- Hangs one wheel's swing arm under the flat chassis of an indoor robot.
- Datum: the chassis underside, straight above the middle of the pivot; x outward, y back.
- Pivot axis: along x, 35 mm below the datum. The arm with its bush flanges is 46.45 mm wide there.
- Pivot pin: shoulder screw, 10 mm shoulder 50 mm long, M8 end with lock nut; the head is outboard.
- Chassis offers two M8 screws at y ±15 and two 4 mm dowels at x ±13.
- The arms of both wheels are joined rigidly, so the two pivots must lie in one line.
- Load: 97 N fore and aft from the motor, 60 N sideways, 290 N down when the arm meets its upper stop.
- Keep within 55 mm below the chassis, for floor clearance.
- 400 a year, dry indoor use.

A channel bent from 3.04 mm S235 gives both lugs and the seat in one piece. Inside it is 46.9 mm wide, which leaves the arm 0.45 mm of play.

Bending alone would not put two brackets in line. So the lugs are drilled together after bending, and the dowel hole is reamed and the slot milled in the same jig. One dowel locates in a 4.03 mm hole. The other sits in a slot, 5.5 × 4.05 mm, that points at the first: it fixes the angle without fighting over the spacing.

The outer lug has a 10.03 mm hole for the shoulder, the inner one 8.2 mm for the thread. The shoulder seats on the inner lug, so the nut can be tight while the arm stays free.

At worst, 60 N × 35 mm on one lug and 145 N × 18 mm from the screws make 4.7 N m; over 50 × 3.04²/6 = 77 mm³ that is 61 MPa. The lugs taper downward and end 47 mm below the chassis. Zinc plating protects the bracket.

The part in FreeCAD (millimetres):

```python
"""Pivot bracket. Hangs under the chassis on two screws and two dowels; its lugs taper towards their ends. Drawn upside down: z = 0 is the chassis underside, and z runs down from it."""

import FreeCAD as App
import Part
from FreeCAD import Vector

CLEAR = {3: 3.4, 4: 4.5, 5: 5.5, 6: 6.6, 8: 9}  # clearance holes, ISO 273 medium
STOUT = 4.76
HEAVY = 3.04
MEDIUM = 2.66
THIN = 1.9
BEND_R = {STOUT: 6, HEAVY: 4, MEDIUM: 3, THIN: 2}
CHASSIS_Z = 70
SWING_H = 20
SWING_Z = 25
PIVOT_Z = SWING_Z + SWING_H / 2
PIVOT_D = 10
CLEVIS_IN, CLEVIS_L, CLEVIS_TIP, CLEVIS_SCREWS, CLEVIS_DOWELS = 46.9, 50, 12, (-15, 15), (-13, 13)
CLEVIS_DOWEL_HOLES = (3.98, 4.03)
CLEVIS_SLOT = 5.5, 4.05  # the second dowel only clocks the bracket, in a slot that points at the first


def bent(block, radius):
    """The block with its two bottom edges along y rounded."""
    bottom = block.BoundBox.ZMin
    edges = [e for e in block.Edges
             if abs(e.CenterOfMass.z - bottom) < 0.001 and e.BoundBox.XLength < 0.001]
    return block.makeFillet(radius, edges)


def slot(x, length, width, height):
    """A slot along x, centred on (x, 0), rising from z = 0."""
    r = width / 2
    a, b = x - length / 2 + r, x + length / 2 - r
    outline = Part.Wire([
        Part.LineSegment(Vector(a, -r, 0), Vector(b, -r, 0)).toShape(),
        Part.Arc(Vector(b, -r, 0), Vector(b + r, 0, 0), Vector(b, r, 0)).toShape(),
        Part.LineSegment(Vector(b, r, 0), Vector(a, r, 0)).toShape(),
        Part.Arc(Vector(a, r, 0), Vector(a - r, 0, 0), Vector(a, -r, 0)).toShape(),
    ])
    return Part.Face(outline).extrude(Vector(0, 0, height))


CLEVIS_H = CHASSIS_Z - PIVOT_Z
CLEVIS_OUT = CLEVIS_IN + 2 * HEAVY
CLEVIS_HOLES = ((1, PIVOT_D + 0.03), (-1, 8.2))  # the shoulder passes the outer lug and seats on the inner one

side = [(CLEVIS_L / 2, 0), (CLEVIS_L / 2, 14), (CLEVIS_TIP, CLEVIS_H + CLEVIS_TIP)]
side += [(-y, z) for y, z in side[::-1]]
profile = Part.makePolygon([Vector(-CLEVIS_OUT / 2, y, z) for y, z in side + side[:1]])
outer = Part.Face(profile).extrude(Vector(CLEVIS_OUT, 0, 0))
inner = Part.makeBox(CLEVIS_IN, CLEVIS_L + 2, CLEVIS_H + CLEVIS_TIP,
                     Vector(-CLEVIS_IN / 2, -CLEVIS_L / 2 - 1, HEAVY))
bracket = bent(outer, BEND_R[HEAVY] + HEAVY).cut(bent(inner, BEND_R[HEAVY]))

holes = [Part.makeCylinder(CLEAR[8] / 2, HEAVY + 2, Vector(0, y, -1)) for y in CLEVIS_SCREWS]
holes.append(Part.makeCylinder(CLEVIS_DOWEL_HOLES[1] / 2, HEAVY + 2, Vector(CLEVIS_DOWELS[0], 0, -1)))
holes.append(slot(CLEVIS_DOWELS[1], *CLEVIS_SLOT, HEAVY))
for side, hole in CLEVIS_HOLES:
    holes.append(Part.makeCylinder(hole / 2, CLEVIS_IN, Vector(0, 0, CLEVIS_H), Vector(side, 0, 0)))

result = bracket.cut(holes)
Part.show(result)
```
